- Flexible skin over five snap domes in a handheld tester's keypad. It passes the finger's push and keeps lint out.
- Datum: the middle key. The others are 12 mm left and right, 10.8 mm above and below.
- Domes: 7 mm across, 0.3 mm high; they snap through 0.2 mm at 1.8 N. They stand in 7.3 mm holes of a 0.3 mm spacer under the film. The film's underside is self-adhesive: it carries the domes and sticks to the spacer.
- Above lies a stiffer printed sheet with an 8.2 mm window over each key.
- Recess: bottom arc of radius 23.65 mm centred 2.7 mm up, 69° to each side; corners at (±24.55, 18.05), rounded 1.95; top edge through 15.65.
- Film thickness: up to 0.3 mm.
- A key should need little more force than its dome.
- 3,000 a year.

The film has to bend 0.2 mm into a 7.3 mm hole without adding much to the dome's 1.8 N. Bending stiffness grows with the cube of thickness, so a 0.2 mm film would be eight times as stiff as a 0.1 mm one. I take 0.1 mm polyester, which stands repeated flexing.

It has no holes or slits and sticks to the spacer all round, so lint can't reach the domes. The outline follows the recess 0.15 mm inside its edge, so the film drops in without buckling. The two top corners are rounded to 1.8 mm.

A flat shape with no inner cuts suits a steel-rule die, one stroke per piece.

The model, in CadQuery:

```python
"""Key film. Y runs up the keypad, with the middle key at (0, 113); the adhesive side, toward the domes, is at Z = 0."""

import math

import cadquery as cq

PAD_BOTTOM, PAD_R, PAD_SWEEP, PAD_CORNER, PAD_TOP, PAD_CORNER_R = 92.2, 23.5, 69, (24.4, 130.9), 128.5, 1.8
FILM_T = 0.1


def pad_outline():
    x, z = PAD_CORNER
    sweep = math.radians(PAD_SWEEP)
    end_x = PAD_R * math.sin(sweep)
    end_z = PAD_BOTTOM + PAD_R - PAD_R * math.cos(sweep)
    right, left = cq.Vector(x, z), cq.Vector(-x, z)

    bowl = cq.Edge.makeThreePointArc(
        cq.Vector(-end_x, end_z), cq.Vector(0, PAD_BOTTOM), cq.Vector(end_x, end_z)
    )
    edges = [
        bowl,
        cq.Edge.makeTangentArc(bowl.endPoint(), bowl.tangentAt(1), right),
        cq.Edge.makeThreePointArc(right, cq.Vector(0, PAD_TOP), left),
        cq.Edge.makeTangentArc(bowl.startPoint(), bowl.tangentAt(0) * -1, left),
    ]
    return cq.Sketch().face(edges).vertices(">Y").fillet(PAD_CORNER_R).reset()


film = cq.Workplane("XY").placeSketch(pad_outline()).extrude(FILM_T)

result = film
```
